This is the driven wheel on the wrist's bend reducer: 24 teeth for an HTD 5M belt, 9 mm wide. Datum is the end face of the reducer's input shaft, outward positive.

The shaft is 30 mm across, has four M2.5 threads on a 24 mm circle, and stands 5 mm out of the reducer's case. The belt's middle runs at +4 mm. Another shaft, 10 mm thick, passes through the centre at its own speed. Your part must hold that shaft's outer bearing, 8 x 16 x 5 mm, with its outer face at +9 mm. A separate thin disc, 1 mm, will close the outer end and keep in both belt and bearing. The next pulley's 16 mm hub begins at +11.2 mm, its toothed part at +18.7 mm.

Peak torque is 0.7 N m at up to 3600 rpm. The room is closed and dry. We need 300 a year.

Torque is small: 0.7 N m at the 19.1 mm pitch radius is 37 N in the belt. Aluminium is ample and keeps the inertia low on the fast side of the reducer.

The inner flange, 41 mm across and 1 mm thick, is turned from the same bar. The outer end stays open, so the tooth grooves can be milled from there, the bearing pressed in and the belt slipped on before the disc closes it. Between flange and disc lie 10 mm, half a millimetre of play on each side of the belt.

A recess of 30 mm, 2 mm deep, centres the wheel on the reducer's shaft. The other end has the 16 mm bearing seat, 5 mm deep, and a 13 mm hole between them clears the passing shaft by 1.5 mm all round. Recess and seat share one axis, so the bearing runs true to the reducer. Four 2.9 mm holes take screws that clamp disc and wheel together.

CAD program (FreeCAD, mm):

```python
"""Bend pulley. Its inner flange is turned on; it carries the twist shaft's outer bearing.
z points outward from the wheel's inner end; the end face of the reducer's shaft, the brief's datum, lies at z = 2."""

import math
import FreeCAD as App
import Part
from FreeCAD import Vector

Z = Vector(0, 0, 1)
CLEARANCE = {2.5: 2.9}

BEND_SHAFT_D = 30
BEND_SHAFT_BOLTS = (24, 4, 2.5, 16, 10)  # circle, count, thread, length, grip
BELT_PITCH = 5
BELT_LAND = 0.57
GROOVE_R = 1.6
GROOVE_DEPTH = 2.2
BEND_BELT = (24, 20, 164)
PULLEY_W = 12
PULLEY_PILOT = 2
PULLEY_FLANGE = (3, 1)
SHAFT_BEARING = (8, 16, 5)
SHAFT_BEARING_LEAD = 0.3
WRIST_SHAFT_HOLE_D = 13


def polar(radius, angle):
    return radius * math.cos(math.radians(angle)), radius * math.sin(math.radians(angle))


def ring(circle, count, z=0):
    start = 180 / count
    return [Vector(*polar(circle / 2, start + 360 * k / count), z) for k in range(count)]


def pitch_radius(teeth):
    return teeth * BELT_PITCH / (2 * math.pi)


def toothed_wheel(teeth, width):
    """HTD 5M grooves."""
    rim = pitch_radius(teeth) - BELT_LAND
    root = rim - GROOVE_DEPTH
    inner, outer = root + GROOVE_R, rim + 2
    a, b = Vector(inner, GROOVE_R, -1), Vector(inner, -GROOVE_R, -1)
    c, d = Vector(outer, -GROOVE_R, -1), Vector(outer, GROOVE_R, -1)
    profile = Part.Wire([
        Part.Arc(a, Vector(root, 0, -1), b).toShape(),
        Part.LineSegment(b, c).toShape(),
        Part.LineSegment(c, d).toShape(),
        Part.LineSegment(d, a).toShape(),
    ])
    groove = Part.Face(profile).extrude(Z * (width + 2))
    grooves = [groove.rotated(Vector(0, 0, 0), Z, 360 * k / teeth) for k in range(teeth)]
    return Part.makeCylinder(rim, width).cut(grooves)


BEND_PULLEY_W = PULLEY_W - PULLEY_FLANGE[1]
BEND_PULLEY_RIM = round(2 * pitch_radius(BEND_BELT[0])) + PULLEY_FLANGE[0]

pulley = toothed_wheel(BEND_BELT[0], BEND_PULLEY_W)
pulley = pulley.fuse(Part.makeCylinder(BEND_PULLEY_RIM / 2, PULLEY_FLANGE[1])).removeSplitter()

# Seats of the reducer's shaft, the twist shaft and its bearing
bearing_r = SHAFT_BEARING[1] / 2
pulley = pulley.cut(Part.makeCylinder(BEND_SHAFT_D / 2, PULLEY_PILOT))
pulley = pulley.cut(Part.makeCylinder(WRIST_SHAFT_HOLE_D / 2, BEND_PULLEY_W))
pulley = pulley.cut(Part.makeCylinder(bearing_r, SHAFT_BEARING[2], Vector(0, 0, BEND_PULLEY_W - SHAFT_BEARING[2])))
pulley = pulley.cut(Part.makeCone(bearing_r, bearing_r + SHAFT_BEARING_LEAD, SHAFT_BEARING_LEAD,
                                  Vector(0, 0, BEND_PULLEY_W - SHAFT_BEARING_LEAD)))

# Clearance holes
circle, count, thread, length, grip = BEND_SHAFT_BOLTS
pulley = pulley.cut([Part.makeCylinder(CLEARANCE[thread] / 2, grip, p) for p in ring(circle, count, PULLEY_PILOT)])

result = pulley.removeSplitter()
Part.show(result)
```
